Job: link the two leaves of a round grill basket at the edge opposite the handles, so that one can swing right over. Two per basket, 200,000 a year.

Each leaf is edged by a closed hoop of 2.5 mm wire, 133.25 mm in centre-line radius. Shut, the hoops lie face to face. The links sit at y = ±36 mm from the handle's axis. Under the lower hoop, thin wires at y = 31.5 and 48.1 mm leave 15 mm between them for the link.

The hoops must be able to part by at least 4 mm, both for thick food and for the swing. Soft food pulls on each link with about 13 N, a firm lump with up to 41 N. The leaves are already welded and plated when the links go on. Hands pass close by, and so do flame and fat.

Both hoops are closed, so the link has to be closed round them. I make it a plain round ring of 2.5 mm C9D wire, 15 mm outside and 10 mm inside. Two hoops fill 5 mm of that, which leaves 5 mm for them to part.

The weakest place is the back, opposite the joint, 6.25 mm from the line of pull. At 41 N the bending stress there is 41 × 6.25 / 1.53 mm³ = 167 MPa. The tight curve raises that by a factor of 1.18 at the inner side, to 197 MPa, and the direct pull adds 41 / 4.91 mm² = 8 MPa. That makes 205 MPa against a yield of at least 550 MPa for the hard-drawn wire, so the ring stays shut without a weld.

The ends meet with a 0.3 mm gap, far too narrow for a hoop to slip out. They are turned inward over the disc, away from hands, when the ring is fitted. Nothing holds them there, as the loose ring can creep round, so their edges must be tumbled smooth.

The same wire is first wrapped only 160 degrees on each side of its short back. That leaves a mouth of just over 4 mm, through which the hoops pass one after the other. The mouth would also let in the wire of other rings, and loose in a barrel they would hook into chains. So the wire is tumbled in straight cut lengths, before it is bent, and the open ring is chrome plated on a rack. One press stroke then closes it.

CAD program (OpenSCAD, mm):

```openscad
// Hinge ring, drawn flat in XY about its own centre; its ends are at -X, which is inward over the disc when fitted.

$fn = 96;

ring_d = 15; // the rims can part by 5, so that food of 10 is still gripped
ring_wire = 2.5;
ring_gap = 0.3;
ring_r = (ring_d - ring_wire) / 2;

wrap = 180;

// Two half turns from a short back, their ends facing inward, away from hands; with less wrap, the same wire still open.
module hinge_ring(wrap = 180, d = ring_wire) {
    r = ring_r * 180 / wrap;

    for (side = [0, 1])
        mirror([0, side, 0])
            translate([ring_r - r, ring_gap / 2, 0])
                rotate_extrude(angle = wrap)
                    translate([r, 0])
                        circle(d = d);

    // short back
    translate([ring_r, 0, 0])
        rotate([90, 0, 0])
            cylinder(d = d, h = ring_gap, center = true);
}

hinge_ring(wrap);
```
